This piece closes a model-car servo's gearbox and carries the servo on the chassis. Heights are from its lower seam, X from mid-body.

- Body 39.5×20 mm. Chassis screws on 48×10, in Ø4.5 grommets slotted to the ends; mounting face at 2.7.
- X 9.9: bearing 6×10×2.5 from 10.8, 213 N sideways; dust ring 6×0.6 above it; arm above 15. Gear Ø16.6 at 3.85 to 7.65; its lug, 7.2 long, 2.4 wide, reaches 10.2 and must stop at ±90° under 1.83 N·m.
- X −0.9: bush Ø7×1.45 from 9.65, 215 N; pin to 11.6; gear Ø14.7 at 8.05 to 10.25, dished Ø10.2×0.9 on top.
- X −10.2: bush Ø5×1.1 from 10.6, 80 N.
- M2 screws enter 4.8 from below at ±17.3, ±7.55; M1.6 pass from above at 4.1, ±8.1.
- Dust, −10 to +60 °C.
- 5,000 a year.

Three shaft seats must stay on their centres, so one core forms them all, together with the gearbox, in a PA6-GF30 moulding parted under the ears.

The walls are 1.05 mm, thickened round the screws. The M2 screws form their own threads in 1.7 mm holes. The ears are 2.4 thick, each with a 1.9 mm rib running up to the body.

The centre bush carries 215 N, which is 24 MPa on its seat. Its Ø9.4 boss hangs into the gear's dish with 0.4 mm to spare at the side, so the bush needs no extra height. Twelve small ribs grip the bearing with 0.1 mm of crush on the diameter, which forgives moulding scatter better than a plain bore.

Two buttresses meet the lug at ±90°. At 1.83 N·m they take about 300 N on 3.8 mm², or 79 MPa. That serves for mishaps, not for constant pounding.

The model, in FreeCAD:

```python
"""Top cover. Its lower seam, from which the brief counts heights, lies at Z 24."""

import math

import FreeCAD as App
import Part
from FreeCAD import Vector


class Gear:
    def __init__(self, module, teeth, shift, backlash):
        self.module, self.teeth, self.shift, self.backlash = module, teeth, shift, backlash


class Bush:
    def __init__(self, d, length, nose_d, nose_l, bore):
        self.d, self.length, self.nose_d, self.nose_l, self.bore = d, length, nose_d, nose_l, bore


class Bearing:
    def __init__(self, d, width, ring):
        self.d, self.width, self.ring = d, width, ring


class Screw:
    def __init__(self, d, pitch, length, head_d, head_h):
        self.d, self.pitch, self.length, self.head_d, self.head_h = d, pitch, length, head_d, head_h


LENGTH = 39.5
WIDTH = 20
CORNER = 1.8
SEAM = 0.15
COVER_Z = 24
DRAFT, CORE_DRAFT, STEP_DRAFT = 1, 0.7, 5
ROOT_R = 0.4  # inside corners of the mouldings
SHOULDER_Z, PLATEAU_Z, PANEL_Z, RING_Z, CROWN_Z = 34.6, 35.9, 36.6, 37.8, 38.6
SHOULDER_R, EDGE_R, RING_EDGE_R, BLEND_R, FOOT_R = 0.8, 0.3, 0.15, 0.5, 0.25
PANEL_W, PANEL_BOW_X, PANEL_CORNER_X, PANEL_END_X, PANEL_R = 17.5, -18.3, -17.2, -3.8, 1.5
DISC_D, RING_D, CROWN_D, SHAFT_HOLE = 18.8, 13, 11.1, 6.4
TONGUE_W, TONGUE_TIP_X = 4.3, -3.4
LABEL_X = -10.3
LABEL_L = 11.4
LABEL_W = 15.8
LABEL_R = 1.6
LABEL_RECESS = 0.15
EAR_Z, EAR_T, EAR_SPAN, EAR_W, EAR_R = 26.7, 2.4, 54, 18.8, 1.5
MOUNT_PITCH, MOUNT_HOLE, MOUNT_SLOT = (48, 10), 4.5, 2.9  # standard servo mount, for grommets
RIB_W, RIB_TIP_Z, RIB_ROOT_Z = 1.9, 29.3, 31
PINION_A, WHEEL_B = Gear(0.3, 14, 0.5, 0.02), Gear(0.3, 48, -0.5, 0.02)
WHEEL_C = Gear(0.3, 48, -0.5, 0.015)
PINION_C, WHEEL_OUT = Gear(0.4, 14, 0.3, 0.012), Gear(0.4, 40, -0.3, 0.012)


def tip_d(gear):
    return gear.module * (gear.teeth + 2 + 2 * gear.shift)


def centres(pinion, wheel):
    return pinion.module * (pinion.teeth + wheel.teeth) / 2


OUTPUT_X = 9.9
CENTRE_X = OUTPUT_X - centres(PINION_C, WHEEL_OUT)
OUTER_X = CENTRE_X - centres(PINION_A, WHEEL_B)
MOTOR_Z = 23.2
CENTRE_BORE = 2.5
CENTRE_PIN_D = 2.47
OUTER_PIN_D = 1.97
PIN_HOLE_Z = 35.7
LOWER_BUSH, UPPER_BUSH, OUTER_BUSH = Bush(6, 1.6, 4, 0.35, CENTRE_BORE), Bush(7, 1.7, 4.4, 0.25, CENTRE_PIN_D), Bush(5, 1.35, 3.2, 0.25, OUTER_PIN_D)
BUSH_PRESS = 0.04
BUSH_WALL = 1.2
END_PLAY = 0.05
GAP = 0.4
EDGE = 0.15
LEAD_IN = 0.3
A_FACE = 1
B_FACE = 1.2
OUT_FACE = 3.8
C_FACE = 2.2
DISH_DEPTH = 0.9
A_Z = MOTOR_Z + LOWER_BUSH.length + END_PLAY
B_Z = A_Z + A_FACE + GAP
OUT_Z = B_Z + B_FACE + GAP
C_Z = OUT_Z + OUT_FACE + GAP
PINION_C_L = C_Z + C_FACE - DISH_DEPTH - OUT_Z
UPPER_BUSH_Z, OUTER_BUSH_Z = OUT_Z + PINION_C_L + END_PLAY, C_Z + C_FACE + 2 * END_PLAY
UPPER_BEARING = Bearing(10, 2.5, 0.5)
RELIEF = 0.2
UPPER_BEARING_Z = 34.8
CRUSH_RIBS, CRUSH_R, CRUSH_PRESS, CRUSH_GAP = 12, 0.8, 0.1, 0.06  # ribs in the upper bearing's seat
STOP_W = 2.4
ORING_SEAT_D = 7
ORING_SEAT_H = 0.65
WALL, EAVES_Z, CEILING_Z, LOFT_W, LOFT_X = 1.05, 33.5, 34.6, 15.4, -16
PAD, SIDE_BOSS_D, WHEEL_GAP, BUTTRESS_Z = 1.9, 3.6, 0.3, C_Z + 0.1
CASE_SCREW = Screw(2, 0.4, 28, 3, 0.7)
TOP_SCREWS = [(4.1, y) for y in (8.1, -8.1)]
TOP_SEAT_Z, TOP_SEAT_D, TOP_HOLE = 34.8, 3.1, 1.8
CORNER_X, CORNER_Y = 17.3, 7.55
CORNERS = [(sx * CORNER_X, sy * CORNER_Y) for sx in (1, -1) for sy in (1, -1)]
CASE_HOLE = 2.3
CASE_PILOT = 1.7
CASE_PILOT_L = 8
Z_DIR = Vector(0, 0, 1)


def lean(height, angle):
    """How far a drafted wall moves sideways over a height"""
    return height * math.tan(math.radians(angle))


def outline(corners, z):
    """A closed wire at height z, from the (x, y, radius) of each corner"""
    rounds = []
    for i, (x, y, r) in enumerate(corners):
        corner = Vector(x, y, z)
        before, after = corners[i - 1], corners[(i + 1) % len(corners)]
        back = (Vector(before[0], before[1], z) - corner).normalize()
        ahead = (Vector(after[0], after[1], z) - corner).normalize()
        half = back.getAngle(ahead) / 2
        reach = r / math.tan(half)
        middle = corner + (back + ahead).normalize() * (r / math.sin(half) - r)
        rounds.append((corner + back * reach, middle, corner + ahead * reach))
    edges = []
    for i, (start, middle, end) in enumerate(rounds):
        edges.append(Part.LineSegment(rounds[i - 1][2], start).toShape())
        if corners[i][2] > 0:
            edges.append(Part.Arc(start, middle, end).toShape())
    return Part.Wire(edges)


def rounded(length, width, r, z, x=0):
    """A rectangle with round corners, centred on (x, 0)"""
    a, b = length / 2, width / 2
    return outline([(x + a, -b, r), (x + a, b, r), (x - a, b, r), (x - a, -b, r)], z)


def slab(wire, height):
    return Part.Face(wire).extrude(Vector(0, 0, height))


def top_edges(part):
    return max(part.Faces, key=lambda face: face.CenterOfMass.z).OuterWire.Edges


def gear_room(inset, z):
    """The plan of the gearbox: the walls, with a pad in each corner for a case screw."""
    wall_x, wall_y = LENGTH / 2 - WALL - inset, WIDTH / 2 - WALL - inset
    pad_x, pad_y = CORNER_X - PAD - inset, CORNER_Y - PAD - inset
    r = max(2 * ROOT_R - inset, RELIEF)
    quarter = [(wall_x, pad_y, r), (pad_x, pad_y, PAD + inset), (pad_x, wall_y, r)]
    half = quarter + [(-x, y, radius) for x, y, radius in reversed(quarter)]
    return outline(half + [(-x, -y, radius) for x, y, radius in half], z)


def bush_seat(size, mouth):
    """The hole that a bush is pressed into, from its mouth upward"""
    r = (size.d - BUSH_PRESS) / 2
    seat = Part.makeCylinder(r, size.length - size.nose_l, mouth)
    return seat.fuse(Part.makeCone(r + EDGE, r, EDGE, mouth))


def gearbox():
    """The room inside the top cover"""
    eaves = gear_room(lean(EAVES_Z - COVER_Z, CORE_DRAFT), EAVES_Z)
    room = Part.makeLoft([gear_room(0, COVER_Z), eaves], True, True)
    room = room.makeFillet(ROOT_R, top_edges(room))
    left_r, right_r = 2 * PAD, LOFT_W / 2 - EDGE_R
    right_x = OUTPUT_X + LOFT_W / 2
    plan = outline([
        (right_x, -LOFT_W / 2, right_r), (right_x, LOFT_W / 2, right_r),
        (LOFT_X, LOFT_W / 2, left_r), (LOFT_X, -LOFT_W / 2, left_r),
    ], EAVES_Z)
    loft = slab(plan, CEILING_Z - EAVES_Z)
    room = room.fuse(loft.makeFillet(ROOT_R, top_edges(loft)))

    # Bosses of the top screws
    height = CEILING_Z - COVER_Z
    growth = lean(height, CORE_DRAFT)
    wheel_r = tip_d(WHEEL_OUT) / 2 + WHEEL_GAP + 0.1
    wheel = Part.makeCone(wheel_r, wheel_r - growth, height, Vector(OUTPUT_X, 0, COVER_Z))
    for x, y in TOP_SCREWS:
        boss = Part.makeCone(SIDE_BOSS_D / 2, SIDE_BOSS_D / 2 + growth, height, Vector(x, y, COVER_Z))
        room = room.cut(boss.cut(wheel))

    # Two buttresses that the stop lug meets
    height = CEILING_Z - BUTTRESS_Z
    buttress_x = TOP_SCREWS[0][0]
    buttresses = Part.makeBox(OUTPUT_X - STOP_W / 2 - buttress_x, WIDTH, height, Vector(buttress_x, -WIDTH / 2, BUTTRESS_Z))
    for x, r in (
        (OUTPUT_X, UPPER_BEARING.d / 2 + WHEEL_GAP + END_PLAY),
        (CENTRE_X, tip_d(WHEEL_C) / 2 + WHEEL_GAP),
    ):
        buttresses = buttresses.cut(Part.makeCylinder(r, height, Vector(x, 0, BUTTRESS_Z)))
    return room.cut(buttresses)


def panel_plan(inset, z):
    """The plan of the panel, whose outer end is bowed"""
    rise = PANEL_CORNER_X - PANEL_BOW_X
    bow_r = (rise ** 2 + (PANEL_W / 2) ** 2) / (2 * rise)
    bow_x = PANEL_BOW_X + bow_r
    y = PANEL_W / 2 - PANEL_R
    left = bow_x - math.sqrt((bow_r - PANEL_R) ** 2 - y ** 2)
    right = PANEL_END_X - PANEL_R
    tilt = math.degrees(math.asin(y / (bow_r - PANEL_R)))
    r, side, end = PANEL_R - inset, PANEL_W / 2 - inset, PANEL_END_X - inset
    return Part.Wire([
        Part.makeCircle(r, Vector(right, y, z), Z_DIR, 0, 90),
        Part.LineSegment(Vector(right, side, z), Vector(left, side, z)).toShape(),
        Part.makeCircle(r, Vector(left, y, z), Z_DIR, 90, 180 - tilt),
        Part.makeCircle(bow_r - inset, Vector(bow_x, 0, z), Z_DIR, 180 - tilt, 180 + tilt),
        Part.makeCircle(r, Vector(left, -y, z), Z_DIR, 180 + tilt, 270),
        Part.LineSegment(Vector(left, -side, z), Vector(right, -side, z)).toShape(),
        Part.makeCircle(r, Vector(right, -y, z), Z_DIR, 270, 360),
        Part.LineSegment(Vector(end, -y, z), Vector(end, y, z)).toShape(),
    ])


def crown_plan(z):
    """The disc round the output shaft, with a tongue toward the panel"""
    disc_r, tongue_r, blend_r = DISC_D / 2, TONGUE_W / 2, 2 * EDGE_R
    tip_x = TONGUE_TIP_X + tongue_r
    blend_y = tongue_r + blend_r
    blend_x = OUTPUT_X - math.sqrt((disc_r + blend_r) ** 2 - blend_y ** 2)
    tilt = math.degrees(math.asin(blend_y / (disc_r + blend_r)))
    return Part.Wire([
        Part.makeCircle(disc_r, Vector(OUTPUT_X, 0, z), Z_DIR, tilt - 180, 180 - tilt),
        Part.makeCircle(blend_r, Vector(blend_x, blend_y, z), Z_DIR, -90, -tilt),
        Part.LineSegment(Vector(blend_x, tongue_r, z), Vector(tip_x, tongue_r, z)).toShape(),
        Part.makeCircle(tongue_r, Vector(tip_x, 0, z), Z_DIR, 90, 270),
        Part.LineSegment(Vector(tip_x, -tongue_r, z), Vector(blend_x, -tongue_r, z)).toShape(),
        Part.makeCircle(blend_r, Vector(blend_x, -blend_y, z), Z_DIR, tilt, 90),
    ])


panel = Part.makeLoft([
    panel_plan(0, SHOULDER_Z),
    panel_plan(lean(PANEL_Z - SHOULDER_Z, STEP_DRAFT), PANEL_Z),
], True, True)
panel = panel.makeFillet(EDGE_R, top_edges(panel))

plateau_x, plateau_l, plateau_w = (LABEL_X + OUTPUT_X) / 2, OUTPUT_X - LABEL_X, PANEL_W - 0.1
inset = lean(PLATEAU_Z - SHOULDER_Z, STEP_DRAFT)
plateau = Part.makeLoft([
    rounded(plateau_l, plateau_w, 0, SHOULDER_Z, plateau_x),
    rounded(plateau_l - 2 * inset, plateau_w - 2 * inset, 0, PLATEAU_Z, plateau_x),
], True, True)
plateau = plateau.makeFillet(EDGE_R, [e for e in top_edges(plateau) if e.BoundBox.YLength < EDGE_R])

crown = slab(crown_plan(SHOULDER_Z - SHOULDER_R), PANEL_Z - SHOULDER_Z + SHOULDER_R)
crown = crown.makeFillet(EDGE_R, top_edges(crown))
for d, foot, top in ((RING_D, PANEL_Z, RING_Z), (CROWN_D, RING_Z, CROWN_Z)):
    crown = crown.fuse(Part.makeCylinder(d / 2, top - foot, Vector(OUTPUT_X, 0, foot)))
    rims = [e for e in crown.Edges if isinstance(e.Curve, Part.Circle) and abs(e.Curve.Radius - d / 2) < 1e-5]
    crown = crown.makeFillet(RING_EDGE_R, rims)

inset = lean(SHOULDER_Z - EAR_Z, DRAFT)
upper = Part.makeLoft([
    rounded(LENGTH, WIDTH, CORNER, EAR_Z),
    rounded(LENGTH - 2 * inset, WIDTH - 2 * inset, CORNER - inset, SHOULDER_Z),
], True, True)
upper = upper.makeFillet(SHOULDER_R, top_edges(upper))
lower = slab(rounded(LENGTH, WIDTH, CORNER, COVER_Z), EAR_Z - COVER_Z)
lower = lower.makeChamfer(SEAM, [e for e in lower.Edges if e.BoundBox.ZMax < COVER_Z + SEAM])
cover = upper.fuse(lower)
cover = cover.multiFuse([panel, plateau, crown])

# A hollow blend round the foot of each step
for z, steps in ((SHOULDER_Z, (panel, plateau, crown)), (PLATEAU_Z, (panel, crown))):
    feet = []
    for edge in cover.Edges:
        if abs(edge.BoundBox.ZMin - z) < 0.005 and abs(edge.BoundBox.ZMax - z) < 0.005:
            middle = edge.valueAt((edge.FirstParameter + edge.LastParameter) / 2)
            if any(step.isInside(middle, 1e-4, True) for step in steps):
                feet.append(edge)
    cover = cover.makeFillet(FOOT_R, feet)

# Ears, slotted for grommets, each with a rib and a blend at its root
ears = slab(rounded(EAR_SPAN, EAR_W, EAR_R, EAR_Z), EAR_T)
slot_l = EAR_SPAN - MOUNT_PITCH[0]
for sx in (1, -1):
    for sy in (1, -1):
        x, y = sx * MOUNT_PITCH[0] / 2, sy * MOUNT_PITCH[1] / 2
        ears = ears.cut(Part.makeCylinder(MOUNT_HOLE / 2, EAR_T, Vector(x, y, EAR_Z)))
        slot_corner = Vector(sx * EAR_SPAN / 2 - slot_l / 2, y - MOUNT_SLOT / 2, EAR_Z)
        ears = ears.cut(Part.makeBox(slot_l, MOUNT_SLOT, EAR_T, slot_corner))

half = [(EAR_SPAN / 2, EAR_Z + EAR_T), (EAR_SPAN / 2, RIB_TIP_Z), (LENGTH / 2 - EDGE_R, RIB_ROOT_Z)]
points = [Vector(x, -RIB_W / 2, z) for x, z in half + [(-x, z) for x, z in reversed(half)]]
rib = Part.Face(Part.makePolygon(points + points[:1])).extrude(Vector(0, RIB_W, 0))

blend_l, blend_w = LENGTH + 2 * BLEND_R - 0.2, WIDTH - 2 * CORNER
blend = Part.makeBox(blend_l, blend_w, BLEND_R, Vector(-blend_l / 2, -blend_w / 2, EAR_Z + EAR_T))
for x in (-blend_l / 2, blend_l / 2):
    hollow = Part.makeCylinder(BLEND_R, blend_w, Vector(x, -blend_w / 2, EAR_Z + EAR_T + BLEND_R), Vector(0, 1, 0))
    blend = blend.cut(hollow)

for piece in (ears, rib, blend):
    cover = cover.fuse(piece)

label = rounded(LABEL_L + 0.2, LABEL_W + 0.2, LABEL_R + 0.1, PANEL_Z - LABEL_RECESS, LABEL_X)
cover = cover.cut(slab(label, LABEL_RECESS))

cover = cover.cut(gearbox())

# Seats of the pin bushes, with room for the centre pin's tip. The centre boss reaches down into the dish of wheel C
mouth = Vector(CENTRE_X, 0, UPPER_BUSH_Z + UPPER_BUSH.nose_l)
cover = cover.fuse(Part.makeCylinder(UPPER_BUSH.d / 2 + BUSH_WALL, CEILING_Z - UPPER_BUSH_Z, mouth))
holes = [
    bush_seat(UPPER_BUSH, mouth),
    Part.makeCylinder(CENTRE_BORE / 2 + END_PLAY, PIN_HOLE_Z - UPPER_BUSH_Z - UPPER_BUSH.nose_l, mouth),
    bush_seat(OUTER_BUSH, Vector(OUTER_X, 0, OUTER_BUSH_Z + OUTER_BUSH.nose_l)),
]

# Seats of the bearing and the O-ring
seat_r, seat_l = UPPER_BEARING.d / 2, UPPER_BEARING_Z + UPPER_BEARING.width - CEILING_Z
mouth = Vector(OUTPUT_X, 0, CEILING_Z)
seat = Part.makeCylinder(seat_r + CRUSH_GAP / 2, seat_l, mouth)
crush_x = seat_r - CRUSH_PRESS / 2 + CRUSH_R
for i in range(CRUSH_RIBS):
    angle = 2 * math.pi * i / CRUSH_RIBS
    place = mouth + Vector(crush_x * math.cos(angle), crush_x * math.sin(angle), 0)
    seat = seat.cut(Part.makeCylinder(CRUSH_R, seat_l, place))
holes += [
    seat,
    Part.makeCone(seat_r + LEAD_IN, seat_r - RELIEF, RELIEF + LEAD_IN, mouth),
    Part.makeCylinder(seat_r - UPPER_BEARING.ring, seat_l + EDGE, mouth),
    Part.makeCylinder(ORING_SEAT_D / 2, seat_l + EDGE + ORING_SEAT_H, mouth),
    Part.makeCylinder(SHAFT_HOLE / 2, CROWN_Z - CEILING_Z, mouth),
]

# Screw holes
for x, y in TOP_SCREWS:
    holes.append(Part.makeCylinder(TOP_SEAT_D / 2, CROWN_Z - TOP_SEAT_Z, Vector(x, y, TOP_SEAT_Z)))
    holes.append(Part.makeCone(TOP_HOLE / 2 + 0.05, TOP_HOLE / 2 - 0.05, TOP_SEAT_Z - COVER_Z, Vector(x, y, COVER_Z)))
for x, y in CORNERS:
    holes.append(Part.makeCylinder(CASE_PILOT / 2, CASE_PILOT_L, Vector(x, y, COVER_Z)))
    holes.append(Part.makeCone(CASE_HOLE / 2, CASE_PILOT / 2, CASE_SCREW.pitch, Vector(x, y, COVER_Z)))

for hole in holes:
    cover = cover.cut(hole)

result = cover
Part.show(result)
```
